The column turns on an industrial robot's base (turning axis z, floor z = 0) and carries the shoulder axis, parallel to y at x = 300, z = 675 mm, where its weight must stay low. Both joints use the same drive, rigidly coupled and peaking at 1,960 N m: a reducer in oil (190 mm pilot, twelve M8 on 206 mm) and a motor (130 mm pilot, four M10 on 165 mm), on z = 374 and 461 for the base joint and y = −15 and 72 for the shoulder, with a 50 × 90 × 10 mm seal between. Under it a loose stop of 118 to 172 mm radius, with a finger that reaches out to 196 mm below z = 394, slides ±12.5° between two 70 mm long polyurethane blocks, which push with 44 kN; the link arm's stop blocks sweep at 119 to 149 mm radius about the shoulder, y = −50 to 6; twelve cables pass upward beside the base motor; 600 a year.

Low weight, two oil chambers and curved stop tracks point to A356, sand cast with cores. A 12 mm disc carries a collar round the base motor and a ribbed leg up to the shoulder housing, with walls of about 8 to 12 mm, and up to 30 mm round the oil chambers.

On each axis the motor's and reducer's pilots are cut in one set-up, because a rigid coupling forgives no offset. The passage between them is wide enough for the cutter. Twelve M8 screws at 23 kN hold 12 × 23 × 0.1 × 0.103 = 2.8 kN m by friction, above the 1.96 kN m peak.

The lower stop's track ends in solid abutments, 12° long. At 145 mm radius that is 30 × 56 mm of root behind the block alone, so 44 kN shears it at about 26 MPa. The block's middle lies 18 mm below the root, so the abutment also bends, at 44,000 × 18 / (56 × 30² / 6) = 94 MPa; sand-cast A356 yields at about 165 MPa once it is heat treated to T6, which this casting must be. The track's outer wall ends beside each block, which leaves the polyurethane room to bulge. A second track in the shoulder housing takes the link arm's blocks, and a window drains it. Two openings through the disc pass the cables.

The part in build123d (millimetres):

```python
"""Column. A1 is the base joint, A2 the shoulder."""

import functools
import math
from collections import namedtuple
from build123d import *

SHOULDER_X, SHOULDER_Z = 300, 675
LIMITS = {"A1": (-185, 185), "A2": (-60, 115), "A3": (-210, 74.5), "A4": (-350, 350), "A5": (-135, 135), "A6": (-350, 350)}
O, X, Y, Z = Vector(0, 0, 0), Vector(1, 0, 0), Vector(0, 1, 0), Vector(0, 0, 1)
SHOULDER = X * SHOULDER_X + Z * SHOULDER_Z  # in the column
PITCH = {3: 0.5, 4: 0.7, 5: 0.8, 6: 1, 8: 1.25, 10: 1.5, 12: 1.5, 16: 1.5}  # the last two are fine threads
SEALS = {"Main": (50, 90, 10), "Elbow": (38, 72, 10), "Wrist": (100, 120, 10), "Flange": (78, 86, 5),  # lip seals: shaft, bore, width
         "Bevel": (15, 24, 7), "Cross": (25, 35, 7), "Hollow": (30, 40, 7), "Inner": (12, 18, 3)}
DRILL_POINT = 118
DRAFT = 1.2
PLUG_THREAD = (8, 1, 8)
LEAD = 0.5
SPIGOT_FIT = 0.02  # the middle of h7 under a bought drive's spigot, and of H7 over its seat
Holes = namedtuple("Holes", "name way spots d depth kind through sink fine", defaults=("drill", False, None, None))
Seat = namedtuple("Seat", "name way at d depth lead", defaults=(0,))
Groove = namedtuple("Groove", "name way at d width")
Pocket = namedtuple("Pocket", "name way at along length width radius depth")


def plane(at, way, along=None):
    return Plane(at, x_dir=along or (X if abs(way.X) < 0.01 else Y if abs(way.Y) < 0.01 else Z), z_dir=way)


def stand(at, way, along=None):
    return plane(at, way, along).location


def polar(radius, degrees):
    return radius * math.cos(math.radians(degrees)), radius * math.sin(math.radians(degrees))


def spaced(count, start=0):
    return tuple(start + 360 * k / count for k in range(count))


def ring(at, way, d, angles):
    """Points on a pitch circle."""
    return [plane(at, way).from_local_coords(polar(d / 2, a)) for a in angles]


def spin(points, at=O, way=Z, mode=Mode.ADD):
    """Revolves an outline of (radius, height) or (radius, height, corner radius)."""
    p = plane(at, way)
    revolve(Plane(at, x_dir=p.x_dir, z_dir=-p.y_dir) * outline(points), Axis(at, way), mode=mode)


def outline(points):
    """A polygon; a third number rounds its corner."""
    area = sum(a[0] * b[1] - a[1] * b[0] for a, b in zip(points, [*points[1:], points[0]]))
    shape = Face(Wire.make_polygon([p[:2] for p in (points if area > 0 else points[::-1])]))
    for p in points:
        if len(p) > 2:
            shape = shape.fillet_2d(p[2], [shape.vertices().sort_by_distance((*p[:2], 0))[0]])
    return shape


def oblong(x0, x1, y0, y1, radius=0):
    return outline([(x, y, radius)[:3 if radius else 2] for x, y in ((x0, y0), (x1, y0), (x1, y1), (x0, y1))])


def sector(inner, outer, start, end):
    """Part of a ring, between two angles."""
    with BuildSketch(mode=Mode.PRIVATE) as shape:
        with BuildLine():
            for r in (inner, outer):
                CenterArc((0, 0), r, start, end - start)
            for a in (start, end):
                Line(polar(inner, a), polar(outer, a))
        make_face()
    return shape.face()


def slab(sketch, way, start, end, mode=Mode.ADD, taper=0):
    """Extrudes a sketch of (y, z) along X, of (x, z) along Y or of (x, y) along Z."""
    base = Plane.YZ if way == X else Plane.XZ if way == Y else Plane.XY
    faces = (Pos(way * start) * (base * sketch)).faces()
    extrude(faces, abs(end - start), dir=way * math.copysign(1, end - start), mode=mode, taper=taper)


def drawn(sketch, way, start, end, parting=0, mode=Mode.ADD):
    """A cast wall, which leans by the draft both ways from the mould's parting."""
    for level in (start, end):
        slab(sketch, way, parting, level, mode, DRAFT)


def lean(depth):
    """How far a cast wall leans over this depth."""
    return round(abs(depth) * math.tan(math.radians(DRAFT)), 1)


def recess(sketch, way, floor, top, radius, taper=0):
    """Cuts a cast pocket with a fillet round its floor."""
    with BuildPart(mode=Mode.PRIVATE) as room:
        slab(sketch, way, top, floor, taper=taper)
        fillet([e for e in room.edges() if abs(e.center().dot(way) - floor) < 0.01], radius)
    add(room.part, mode=Mode.SUBTRACT)


def rod(at, way, d, length):
    return Solid.make_cylinder(d / 2, length, plane(at, way))


def pitch_of(holes):
    return holes.fine or PITCH[holes.d]


def drilled_depth(holes):
    """How deep the full diameter of the drill goes."""
    return holes.depth + (0 if holes.through or holes.kind == "drill" else 3 * pitch_of(holes) if holes.kind == "tap" else 1.5)


def cutters(f):
    """The room that a machined feature takes."""
    def about_z(points):
        return Solid.revolve(Plane.XZ * outline(points), 360, Axis.Z)

    if isinstance(f, Holes):
        r, deep = f.d / 2, drilled_depth(f)
        core = r - pitch_of(f) / 2 if f.kind == "tap" else r
        points = [(0, 1), (f.sink[0] / 2, 1), (f.sink[0] / 2, -f.sink[1]), (r, -f.sink[1])] if f.sink else [(0, 1), (r, 1)]
        if f.through:
            points += [(r, -deep), (0, -deep)]
        else:
            points += [(r, -f.depth), (core, -f.depth)] * (core < r) + [(core, -deep), (0, -deep - core / math.tan(math.radians(DRILL_POINT / 2)))]
        return [stand(p, f.way) * about_z(points) for p in f.spots]
    if isinstance(f, Seat):
        r = f.d / 2
        mouth = [(r + f.lead, 0), (r, -f.lead)] if f.lead else [(r, 0)]
        return [stand(f.at, f.way) * about_z([(0, 0), *mouth, (r, -f.depth), (0, -f.depth)])]
    if isinstance(f, Groove):
        return [rod(f.at, -f.way, f.d, f.width)]
    if isinstance(f, Pocket):
        with BuildSketch(mode=Mode.PRIVATE) as shape:
            SlotOverall(f.length, f.width) if 2 * f.radius >= f.width else RectangleRounded(f.length, f.width, f.radius)
        return [stand(f.at, f.way, f.along) * Solid.extrude(shape.face(), -Z * f.depth)]
    with BuildSketch(Plane.XY.offset(1), mode=Mode.PRIVATE) as mouth:
        SlotCenterToCenter(f.length, 2 * (f.depth + 1))
    return [stand(f.at, f.way, f.along) * Solid.extrude_taper(mouth.sketch.face(), -Z * (f.depth + 0.95), 45)]


def machine(features):
    if features:
        add([c for f in features for c in cutters(f)], mode=Mode.SUBTRACT)


def pilot_seat(d):
    return d + SPIGOT_FIT


Motor = namedtuple("Motor", "side flat length pilot circle screw flange shaft shaft_length key cap sockets")
LARGE_MOTOR = Motor(150, 76, 206, 130, 165, 10, 14, 32, 58, 10, 36, ((18, 184), (-18, 120)))
Reducer = namedtuple("Reducer", "pilot pilot_length flange flange_length body body_length core output length "
                                "case_circle case_angles case_screw out_circle out_angles out_screw bore key input_end")
MAIN_GEAR = Reducer(190, 8, 222, 18, 190, 45, 160, 168, 90, 206, spaced(12, 15), 8, 144, spaced(18), 10, 24, 8, 42)
GAUGE_SPAN, GAUGE_PILOT = 32, 10  # a gauge holder's screws; the reamed hole that locates its sleeve
GAUGE_GAP = 24
CLAMP_SPAN = 54
CLIP_REACH = 17
MAIN_SEAL = SEALS["Main"]
OVERRUN = 1.5  # degrees past LIMITS, where the stops' blocks begin to bear
MAIN_DEPTH = 87
SEAL_DEPTH = 16
CHAMBER_WALL = 21


def pair(at, along, span):
    return [at + along * span / 2, at - along * span / 2]


def gauge_holes(at, way, along, wall):
    return [Holes("gauge sleeve", way, [at], GAUGE_PILOT, wall, "ream", True), Holes("gauge holder", way, pair(at, along, GAUGE_SPAN), 4, 8, "tap")]


def clamp_holes(at, way, across):
    return Holes("conduit clamp", way, pair(at, across, CLAMP_SPAN), 6, 12, "tap")


def clip_hole(at, way, across):
    return Holes("cable clip", way, [at + across * CLIP_REACH], 5, 14, "tap", True)


def plug_holes(name, way, spots, wall):
    return Holes(name, way, spots, PLUG_THREAD[0], wall, "tap", True, fine=PLUG_THREAD[1])


def oil_spots(axis, at, way, m):
    """A2 is filled at the side and drained below; A1 is filled from above and drains through the robot's base."""
    return ring(at, way, m.side + 16, [0, 90 if axis == "A2" else 180])


def gear_chamber(axis, at, way, m, g, seal, depth):
    """Seats of a main axis: motor on one face, reducer on the other, shaft seal between. The passage lets a cutter through, so that both pilots are cut in one set-up"""
    back = at - way * depth
    return [Seat(f"{axis} motor pilot", way, at, pilot_seat(m.pilot), 4, LEAD),
            Seat(f"{axis} shaft seal", way, at - way * 4, seal[1], SEAL_DEPTH - 4, 1),
            Seat(f"{axis} shaft passage", -way, at - way * CHAMBER_WALL, seal[1] - 6, CHAMBER_WALL - SEAL_DEPTH + 5),
            Holes(f"{axis} motor screws", way, ring(at, way, m.circle, spaced(4, 45)), m.screw, m.screw + 8, "tap"),
            plug_holes(f"{axis} oil plugs", way, oil_spots(axis, at, way, m), 29),
            Seat(f"{axis} reducer pilot", -way, back, pilot_seat(g.pilot), g.pilot_length + 1, 1),
            Holes(f"{axis} reducer screws", -way, ring(back, -way, g.case_circle, g.case_angles), g.case_screw, 3 * g.case_screw, "tap")]


DRUM_R = 200
PEDESTAL_TOP = 284
STOP_TRACK, STOP_TRACK_END, STOP_HEAD, STOP_WALL = (117, 173), 50, 62, 12  # radii; degrees each way to the track's ends and to the backs of its abutments; its outer wall
STOP_WALL_END = 36
FINGER_TOP = 394
A1_GAUGE_R, A1_NOTCH_Z, LOOP_R = 208, 400, 152
DISC_R, DISC_TOP, DISC_T, SKIRT_Z = 263, 421, 12, 393
COLLAR_R, COLLAR_TOP, WALL = 119, 546, 8
A1_MOTOR = Z * (PEDESTAL_TOP + MAIN_GEAR.length + MAIN_DEPTH)
A2_MOTOR = SHOULDER + Y * 72
HEAD_R, HEAD_Y, DISH_Y, TRACK_Y = 168, (-54, 50), 34, 14  # the mould parts at the floor of the stop's track
Stop = namedtuple("Stop", "centre radius tips buffer")  # the angles of the blocks' free faces; a block's size: radial, axial, thickness
A2_STOP = Stop(Y * -22, 134, (61.5, 118.5), (30, 56, 40))
A2_STOP_R, A2_SWEEP = 138, (A2_STOP.tips[0] - LIMITS["A2"][1] - OVERRUN, A2_STOP.tips[1] - LIMITS["A2"][0] + OVERRUN)
A2_PAD = (120, 152, 22)
A2_TRACK, DISH_RIBS = (A2_SWEEP[0] - A2_PAD[2], A2_SWEEP[1] + A2_PAD[2]), (-47, 165)
A1_GAUGE = (Vector(-A1_GAUGE_R, 0, A1_NOTCH_Z + GAUGE_GAP), Z, Y)
A2_GAUGE = (SHOULDER + Y * DISH_Y + Z * A2_STOP_R, Y, X)
STOP_FLOOR = A1_MOTOR.Z - MAIN_DEPTH
ABUTMENTS = [(way * (LOOP_R - 2) + Z * STOP_FLOOR, -Z, way) for way in ring(O, Z, 2, [side * (STOP_TRACK_END + STOP_HEAD) / 2 for side in (1, -1)])]
REAR_CLAMP, MOUTH_CLAMP = (Vector(-LOOP_R, 0, 404), -Z, X), (Vector(78, -160, DISC_TOP), Z, Y)
DISC_CLIP = (Vector(24, 160, DISC_TOP), Z, Y)
COVER_SCREWS = [Vector(*polar(225, a), DISC_TOP) for a in (145, 215)] + [Vector(-160, y, DISC_TOP) for y in (-45, 45)]
COLUMN_FEATURES = [
    *gear_chamber("A1", A1_MOTOR, Z, LARGE_MOTOR, MAIN_GEAR, MAIN_SEAL, MAIN_DEPTH),
    *gear_chamber("A2", A2_MOTOR, Y, LARGE_MOTOR, MAIN_GEAR, MAIN_SEAL, MAIN_DEPTH),
    Holes("range limiters", Y, ring(SHOULDER + Y * DISH_Y, -Y, 2 * A2_STOP_R, (-15, 5, 25, 45, 65, 115, 135, 155)), 16, DISH_Y - TRACK_Y, through=True),
    *gauge_holes(*A1_GAUGE, A1_GAUGE[0].Z - DISC_TOP + DISC_T), *gauge_holes(*A2_GAUGE, DISH_Y - TRACK_Y),
    *[clamp_holes(*seat)._replace(name="stop plate", depth=20) for seat in ABUTMENTS],
    *[clamp_holes(*MOUTH_CLAMP)._replace(spots=[at], through=through) for at, through in zip(clamp_holes(*MOUTH_CLAMP).spots, (False, True))],  # the inner one ends in an abutment
    clamp_holes(*REAR_CLAMP)._replace(depth=DISC_TOP - REAR_CLAMP[0].Z, through=True), clip_hole(*DISC_CLIP),
    Pocket("A2 gauge seat", Y, A2_GAUGE[0] + Y * 3, X, 49, 25, 6, 3),
    Holes("cover screws", Z, COVER_SCREWS, 5, DISC_T, "tap", True)]


def leg_outline(inset):
    """The shoulder housing and the leg under it, seen along A2."""
    r = HEAD_R - inset
    front, rear = [(SHOULDER_X + x, SHOULDER_Z + z) for x, z in (polar(r, -50), polar(r, 166))]
    foot = DISC_TOP - 4 + 1.4 * inset
    with BuildSketch() as leg:
        with BuildLine():
            ThreePointArc(front, (SHOULDER_X, SHOULDER_Z + r), rear)
            Polyline(rear, (100 + 2 * inset, 566), (100 + 2 * inset, foot), (252, foot), front)
        make_face()
    return leg.sketch


def leg_pockets(*solid):
    """The pockets between the leg's ribs, less the sectors about A2 that stay solid."""
    with BuildSketch() as pockets:
        add(leg_outline(10))
        with Locations((SHOULDER_X, SHOULDER_Z)):
            Circle(124, mode=Mode.SUBTRACT)
            for radius, start, end in solid:
                add(sector(100, radius, start, end), mode=Mode.SUBTRACT)
        with Locations((208, 497), (166, 549)):
            Rectangle(260, 8, rotation=58, mode=Mode.SUBTRACT)
        fillet(pockets.vertices(), 4.5)
    return pockets.sketch.faces()


@functools.cache
def column_leg():
    centre = Pos(SHOULDER_X, SHOULDER_Z)
    motor_side = leg_pockets((300, A2_SWEEP[0] - 7, A2_SWEEP[1] + 7))
    link_side = leg_pockets((300, A2_TRACK[0] - 8, A2_TRACK[1] - 2), (HEAD_R, A2_SWEEP[1], A2_TRACK[1] + 19))
    with BuildPart() as leg:
        drawn(leg_outline(0), Y, -80, 70, TRACK_Y)
        slab(outline([(-80, 410), (70, 410), (HEAD_Y[1], 540), (HEAD_Y[1], 900), (HEAD_Y[0], 900), (HEAD_Y[0], 500)]), X, 0, 500, Mode.INTERSECT)
        slab(leg_outline(10) & Pos(300, 750) * Face.make_rect(600, 400), Y, HEAD_Y[1], DISH_Y, Mode.SUBTRACT, DRAFT)
        for pocket in motor_side:
            recess(pocket, Y, TRACK_Y + WALL, 70, 2, DRAFT)
        for pocket in link_side:
            recess(pocket, Y, TRACK_Y - 2, -80, 2, DRAFT)
        slab(leg_outline(10) & centre * sector(124, 300, DISH_RIBS[1], A2_SWEEP[1] + 12), Y, 70, TRACK_Y + WALL, Mode.SUBTRACT, DRAFT)
        for angle in DISH_RIBS:
            slab(centre * Rot(0, 0, angle) * oblong(116, HEAD_R - 6, -4.5, 4.5), Y, TRACK_Y + 2, DISH_Y + 8, taper=DRAFT)
        slab(oblong(118, 216, 584.5, 593.5), Y, TRACK_Y + 2, DISH_Y + 8, taper=DRAFT)
        slab(centre * oblong(-33, 33, 116, HEAD_R - 9), Y, DISH_Y - 2, DISH_Y + 3)  # the gauge's pad
        recess(centre * sector(115, HEAD_R - 9, *A2_TRACK), Y, TRACK_Y, HEAD_Y[0], 3, DRAFT)
        slab(centre * sector(132, HEAD_R - 14, -42, -24), Y, DISH_Y, TRACK_Y, Mode.SUBTRACT, DRAFT)  # a window, through which the track drains
        spin([(0, 0), (111, 0), (112, -2), (117, -2), (119, 80), (0, 80)], A2_MOTOR - Y * MAIN_DEPTH, -Y, Mode.SUBTRACT)
        spin([(0, 20), (122, 20), (120, 54, 5), (103, 54, 2), (101, A2_MOTOR.Y - 4, 2), (97, A2_MOTOR.Y - 4), (96, A2_MOTOR.Y), (0, A2_MOTOR.Y)], SHOULDER, Y)
        for at in ring(SHOULDER + Y * TRACK_Y, -Y, 2 * HEAD_R - 6, (-21, 69, 163)):
            nib = plane(at, (at - SHOULDER - Y * TRACK_Y).normalized(), Y)
            with BuildSketch(nib):
                Ellipse(26, 12)
            with BuildSketch(nib.offset(16)):
                Ellipse(16, 9)
            with BuildSketch(nib.offset(24)):
                Ellipse(6, 4)
            loft()
    return leg.part


@functools.cache
def column_casting():
    under, boss, floor = DISC_TOP - DISC_T, A1_MOTOR.Z - MAIN_DEPTH, A1_MOTOR.Z - 4
    with BuildPart() as ears:
        for side, x0, x1 in ((-1, -46, 68), (1, -64, 52)):
            slab(outline([(x0 - 2, side * 40), (x0, side * 136, 4), (x1, side * 136, 4), (x1 + 48, side * 60), (x1 + 49, side * 40)]), Z, 500, 530)
        slab(outline([(-136, 508), (0, 508 - lean(136)), (136, 508), (136, 521), (0, 521 + lean(136)), (-136, 521)]), X, -100, 150, Mode.INTERSECT)
    with BuildPart() as track:
        slab(sector(100, STOP_TRACK[1] + STOP_WALL, -STOP_HEAD, STOP_HEAD), Z, boss, under + 2)
        slab(sector(STOP_TRACK[0], DRUM_R, -STOP_TRACK_END, STOP_TRACK_END), Z, boss, FINGER_TOP + 2, Mode.SUBTRACT)
        for gap in ((-STOP_TRACK_END, -STOP_WALL_END), (STOP_WALL_END, STOP_TRACK_END)):
            slab(sector(STOP_TRACK[0], DRUM_R, *gap), Z, boss, under + 2, Mode.SUBTRACT)
    with BuildPart() as column:
        spin([(0, boss), (115, boss), (116, under, 5), (DISC_R - 9, under, 3), (DISC_R - 8, SKIRT_Z), (DISC_R, SKIRT_Z, 2), (DISC_R - 1, DISC_TOP, 4),
              (COLLAR_R + 2, DISC_TOP, 4), (COLLAR_R, COLLAR_TOP, 3), (0, COLLAR_TOP)])
        add(column_leg())
        add(ears.part)
        slab(oblong(60, 105, under + 2, COLLAR_TOP - 1), Y, TRACK_Y, 72, taper=DRAFT)
        add(rod(Z * floor, Z, 2 * (COLLAR_R - WALL), 300), mode=Mode.SUBTRACT)
        add(rod(A1_MOTOR, -Z, 186, 5))
        add([rod(Z * z + way * 95, way, 42, 40) for way, z in zip(ring(O, Z, 2, (125, 234)), (480, 496))], mode=Mode.SUBTRACT)
        add(track.part)
        slab(sector(*STOP_TRACK, -STOP_TRACK_END, STOP_TRACK_END), Z, boss, under, Mode.SUBTRACT)
        slab(Pos(-A1_GAUGE_R, 0) * oblong(-13, 13, -25, 25, 6), Z, DISC_TOP - 1, A1_GAUGE[0].Z)  # the gauge's seat, which is milled
        for angle in (79, -82, -106):  # marks on the skirt, for setting A1 by eye
            slab(Rot(0, 0, angle) * oblong(DISC_R - 2, DISC_R + 2, -1.5, 1.5), Z, SKIRT_Z - 1, DISC_TOP - 5, Mode.SUBTRACT)
        machine([Pocket("notch in the collar's foot", way := Vector(*polar(1, 43)), way * (COLLAR_R + 8) + Z * 436, Z, 22, 20, 4, 20)])
        for at, way in ((A1_MOTOR, Z), (A2_MOTOR, Y)):
            spin([(0, -CHAMBER_WALL), (68, -CHAMBER_WALL, 6), (73, -28), (90, -28, 2), (92, -MAIN_DEPTH - 1), (0, -MAIN_DEPTH - 1)], at, way, Mode.SUBTRACT)
        # cable ways and the rear clamp's boss
        slab(oblong(-100, -5, 132, 186, 20), Z, under - 5, DISC_TOP + 5, Mode.SUBTRACT)
        slab(outline([(-120, -62, 8), (-178, -92, 15), (-100, -192, 60), (56, -192, 12), (56, -128, 12), (-62, -128, 50)]), Z, under - 5, DISC_TOP + 5, Mode.SUBTRACT)
        add(stand(*REAR_CLAMP) * Solid.extrude(oblong(-33, 33, -14, 14, 6), -Z * (under + 2 - REAR_CLAMP[0].Z)))
    return column.part


with BuildPart() as column:
    add(column_casting())
    machine(COLUMN_FEATURES)

result = column.part
```
